- Holds the feet of a pipe crawler's two side plates apart and parallel, next to a wheel axle.
- Datum: the point midway between the plates, on the line of the screws.
- The plates' inner faces are 46 mm apart. Each plate is 8 mm thick and has two countersunk holes for M4 x 16 screws, 16 mm to either side of the datum.
- A moving strap passes above, never nearer than 6 mm to the plane through the screws. An axle lies below, never nearer than 9 mm. Along the line there is 48 mm of room.
- Wheels outside the plates carry up to 270 N each and try to rack the frame.
- Wet with couplant water; the crawler is carried by hand, so weight counts.
- 40 a year.

The distance between the plates is the one size that matters, so this is a block of 6061 flat bar whose two ends are milled 46 mm apart. The broad end faces, 46 mm long, seat flat on the plates and resist racking.

It is 8 mm thick. That leaves 2 mm of metal on each side of an M4 thread and stays inside the room between strap and axle.

A 16 mm screw reaches 8 mm past the plate, so the four threads are 9 mm deep with a longer core hole under them. They are tapped in a jig.

A 22 mm hole through the middle takes out 8 g of 46 g. It ends 11 mm from the centre and the threads stand at 16 mm, so it doesn't weaken them.

CAD program (CadQuery, mm):

```python
"""Tie."""

import cadquery as cq

INNER = 23
TIE_L = 46
TIE_T = 8
TIE_HOLE = 22
TIE_PITCH = 32
PITCH = {2.5: 0.45, 3: 0.5, 4: 0.7, 5: 0.8, 6: 1, 10: 1.5}


def tapped(places, m, depth, pitch=None):
    """A blind thread, with three pitches of core hole under it."""
    pitch = pitch or PITCH[m]
    return places.cboreHole(m - pitch, m, depth, depth + 3 * pitch)


tie = (
    cq.Workplane("XY")
    .box(TIE_L, 2 * INNER, TIE_T)
    .faces(">Z")
    .workplane()
    .hole(TIE_HOLE)
)

for side in ("<Y", ">Y"):
    places = (
        tie.faces(side)
        .workplane(centerOption="CenterOfBoundBox")
        .pushPoints([(-TIE_PITCH / 2, 0), (TIE_PITCH / 2, 0)])
    )
    tie = tapped(places, 4, 9)

result = tie
```
